- Middle of a quadcopter's fuselage: fills the space between base plate and guards, and supports the guards.
- Datum: rotors' middle, z from the plate's top, y rearward (mm).
- Guards' underside at z 19. Four posts, diameter 5, at ±29, y −38.5 and 34.
- Guards, 2.4 thick, need seats out to x ±37 by the posts and under the rear ring at ±39, 48.5; tongues reach in to ±21, y −46 to −30.
- Battery hood, 40 wide, passes up the middle, y −33 to 37.5. Its screw lugs, 6 wide and 5.5 high, reach out to x ±25.8 at y −26 and 30.2. Fingers must reach the battery's tail behind y 37.
- Nose ends at y −38.5 above the guards, 47 wide, top z 48, and at y −59.3 below them; its M2 screws at ±20.1, −47, 27.
- Hull's M2 side screws at ±26.2, −18, −13.5 and ±22.8, 57, −11.5, through plate slots 5.1 x 7.
- Load: about 725 N down on one guard's outer seats.
- 300 a year.

So many neighbours meet here that one PA12 powder print replaces a set of brackets. It is printed upright, which keeps the post sleeves round. Below the guards the shell is 19 mm high, like the posts, and is held between plate and guards without screws of its own; the posts take the clamping force.

Side walls and top are 1.8 mm thick. Sleeves with 1 mm walls slip over the posts with 0.3 mm of play. Corbels 12 mm long carry the guards out to x 37. Shared by two, the load gives 363 N x 4 mm / 42 mm³ = 35 MPa at the wall. If one corbel takes it all it will yield, and the wall inboard then carries the guard; this needs a test.

Behind y 37 the walls flare out to a 5.5 mm pillar under each rear ring, which opens a finger well on both sides of the battery. A collar continues the nose's section backward and holds the ears for its screws. Four tabs reach through the plate to the hull.

The model, in CadQuery:

```python
"""Mid shell. Here z is from the ground: the plate's top, the brief's datum, is at z 42.5."""

import cadquery as cq

SIDES = (1, -1)
PLAY = 0.3                                    # round printed pieces that slip into place
INSERT_D = 3
INSERT_HOLE = 4.2
PLATE_Z, PLATE_T = 39.5, 3
DECK = PLATE_Z + PLATE_T
BODY_W, MID_FRONT, MID_REAR, TAIL_Y, TAIL_W = 33, -59, 52, 72, 27.5   # widths are from the middle plane
GUARD_Z = 61.5
GUARD_T = 2.4
GUARD_ROOT = 24
GUARD_SEAT = (21, 37)                         # it bears on the mid shell 8 to either side of its screws
GUARD_TONGUE = (-46, -30)
STEP_R = 1.7
POST_X, POST_YS, POST_D = 29, (-38.5, 34), 5
POST_H = GUARD_Z - DECK
NOSE_REAR = -38.5
COLLAR_W = 23.7
NOSE = (90.3, 23.5, 73.5, 32.3, 62)           # ridge, width, shoulder, cheek and edge at the nose's rear
CHANNEL, RIDGE_DROP = (6, 9.5), 10
CROWN_SCREW = (20.1, -47, 69.5)
HULL_SCREWS = [(18.3, -84, 33.5), (26.2, -18, 29), (22.8, 57, 31)]
TAB_W, TAB_T, TAB_FOOT = 6.4, (3.4, 4.5, 4.5), 3.4
COLLAR_EDGE = [(-9.5, GUARD_Z + GUARD_T), (-22.5, 74.5), (-28, 91)]
PILLAR = (39, 48.5, 5.5)
WELL_Y, WELL_END, WELL_FLOOR = 37, 62, 2                             # finger wells beside the battery's tail
HOOD_W = 20
HOOD_TOP = 83.5
HOOD_R = 10


def box(x, y, z):
    """A block between two values on each axis."""
    size = [abs(b - a) for a, b in (x, y, z)]
    return cq.Workplane("XY").box(*size, centered=False).translate((min(x), min(y), min(z)))


def bore(start, way, d, depth, lead_in=0.3):
    """A blind hole with a chamfered mouth."""
    hole = (
        cq.Workplane("XZ")
        .polyline([(0, 0), (d / 2 + lead_in, 0), (d / 2, lead_in), (d / 2, depth), (0, depth)])
        .close()
        .revolve(360, (0, 0), (0, 1))
    )
    return cq.Workplane(obj=hole.val().moved(cq.Plane(start, normal=way).location))


def both_halves(points):
    """A symmetric outline from the points of its +x half."""
    return points + [(-x, y) for x, y in points[::-1]]


def prism(outline, height):
    """An outline raised from the deck."""
    return cq.Workplane("XY", origin=(0, 0, DECK)).polyline(outline).close().extrude(height)


def post(x, y, r):
    """A round post from the deck to the guard."""
    return cq.Workplane("XY", origin=(x, y, DECK)).circle(r).extrude(POST_H)


def insert_hole(screw, s):
    x, y, z = screw
    return bore((s * x, y, z), (-s, 0, 0), INSERT_D, INSERT_HOLE + 0.8)


def tab(k, s, top):
    """A tab that reaches down through the base plate to hull screw k."""
    x, y, z = HULL_SCREWS[k]
    return (
        cq.Workplane("XY", origin=(s * (x - TAB_T[k] / 2), y, z - TAB_FOOT))
        .rect(TAB_T[k], TAB_W)
        .extrude(top - z + TAB_FOOT)
        .edges("|Z").fillet(1)
        .faces("<Z").edges().chamfer(0.6)
    )


inner, skin, collar_y = HOOD_W + 0.3, 1.8, NOSE_REAR + PLAY

# collar: ridge, flank, shoulder and cheek of the nose carried back over the hood
ridge, width, shoulder, cheek, edge = NOSE
b, ledge = CHANNEL[1], edge + (shoulder - edge) / 4
flank = [(b, ridge), (b + 0.62 * (width - b), ridge), (width, ridge - 0.4 * RIDGE_DROP), (width, ridge - RIDGE_DROP)]
step = [(width, shoulder), (width, ledge), (cheek, ledge), (cheek, edge)]
collar = (
    cq.Workplane("XZ", origin=(0, collar_y, 0))
    .moveTo(cheek, PLATE_Z)
    .lineTo(cheek, edge)
    .bezier(step[-2::-1], includeCurrent=True)
    .lineTo(width, ridge - RIDGE_DROP)
    .bezier(flank[-2::-1], includeCurrent=True)
    .lineTo(-b, ridge)
    .bezier([(-x, z) for x, z in flank[1:]], includeCurrent=True)
    .lineTo(-width, shoulder)
    .bezier([(-x, z) for x, z in step[1:]], includeCurrent=True)
    .lineTo(-cheek, PLATE_Z)
    .close()
    .extrude(-(COLLAR_EDGE[0][0] - collar_y))
    .intersect(box((-COLLAR_W, COLLAR_W), (collar_y, 0), (GUARD_Z - 1, 100)))
)
collar = collar.cut(
    cq.Workplane("YZ")
    .moveTo(*COLLAR_EDGE[0])
    .threePointArc(*COLLAR_EDGE[1:])
    .lineTo(0, COLLAR_EDGE[-1][1])
    .lineTo(0, COLLAR_EDGE[0][1])
    .close()
    .extrude(BODY_W, both=True)
)

shell = (
    prism(both_halves([(BODY_W - 1.3, MID_FRONT), (BODY_W, -MID_REAR), (BODY_W, WELL_Y)]), POST_H)
    .edges(cq.selectors.BoxSelector((-BODY_W - 1, -MID_REAR - 1, DECK), (BODY_W + 1, -MID_REAR + 1, GUARD_Z)))
    .fillet(30)
    .cut(prism(both_halves([(BODY_W - 1.3 - skin, MID_FRONT), (BODY_W - skin, -MID_REAR), (BODY_W - skin, POST_YS[1] - 0.5)]), POST_H - skin))
    .union(collar)
)

# room for the guards' tongues in the collar
spare = STEP_R + PLAY
for s in SIDES:
    shell = shell.cut(box((s * HOOD_W, s * GUARD_ROOT), (GUARD_TONGUE[0] - spare, GUARD_TONGUE[1] + spare), (GUARD_Z, GUARD_Z + GUARD_T + PLAY)))

hood = (
    box((-inner, inner), (MID_FRONT - 1, TAIL_Y), (DECK - 1, HOOD_TOP + inner - HOOD_W))
    .edges("|Y and >Z")
    .fillet(HOOD_R + inner - HOOD_W)
)
shell = shell.cut(hood)

for s in SIDES:
    for y in POST_YS:   # sleeves round the standoffs
        shell = shell.union(post(s * POST_X, y, POST_D / 2 + 1.3))
    shell = shell.union(box((s * inner, s * (BODY_W - 1)), (POST_YS[0] - 1.5, POST_YS[0] + 1.5), (DECK, GUARD_Z)))   # web under the guard's tongue

    for y in (POST_YS[0], POST_YS[1] - 3):   # corbels under the guard
        corbel = [(s * x, GUARD_Z - drop) for x, drop in ((BODY_W - 1, 0), (GUARD_SEAT[1], 0), (GUARD_SEAT[1], 1), (BODY_W - 1, 5.5))]
        shell = shell.union(cq.Workplane("XZ", origin=(0, y, 0)).polyline(corbel).close().extrude(6, both=True))

    flare = [(BODY_W - skin, WELL_Y), (BODY_W, WELL_Y), (PILLAR[0], PILLAR[1] - 1), (PILLAR[0] - skin, PILLAR[1])]
    block_x = HULL_SCREWS[2][0] - TAB_T[2]
    floor = [(inner, WELL_Y), *flare[1:3], (PILLAR[0], MID_REAR - 1), (BODY_W - 1, MID_REAR - 1), (TAIL_W - 0.5, MID_REAR + 5), (TAIL_W - 0.5, WELL_END),
             (block_x, WELL_END), (block_x, MID_REAR), (inner, MID_REAR)]
    for outline, height in ((flare, POST_H), (floor, WELL_FLOOR)):   # the finger well: its wall flares out to the pillar, its floor holds the rear tab
        shell = shell.union(prism([(s * x, y) for x, y in outline], height))
    shell = shell.union(post(s * PILLAR[0], PILLAR[1], PILLAR[2] / 2))   # the rear ring of the guard rests on it

    for y in POST_YS:
        shell = shell.cut(bore((s * POST_X, y, DECK), (0, 0, 1), POST_D + 2 * PLAY, POST_H))

    x, y, z = CROWN_SCREW   # ears inside the nose
    shell = (
        shell
        .union(box((s * (x - 5), s * (x + 1)), (collar_y, collar_y + 4), (z - 3.2, z + 3.2)))
        .union(box((s * (x - 5), s * x), (y - 3.2, collar_y + 1), (z - 3.2, z + 3.2)))
        .cut(insert_hole(CROWN_SCREW, s))
    )

    x, y, _ = HULL_SCREWS[1]   # rib over the hull's middle tab
    shell = (
        shell
        .union(box((s * (x - TAB_T[1]), s * (BODY_W - 1)), (y - TAB_W / 2, y + TAB_W / 2), (DECK, DECK + 4)))
        .union(box((s * (x - 0.5), s * (BODY_W - 1)), (y - 1, y + 1), (DECK, GUARD_Z - 1)))
    )
    for k in (1, 2):
        shell = shell.union(tab(k, s, DECK + 1)).cut(insert_hole(HULL_SCREWS[k], s))

result = shell
```
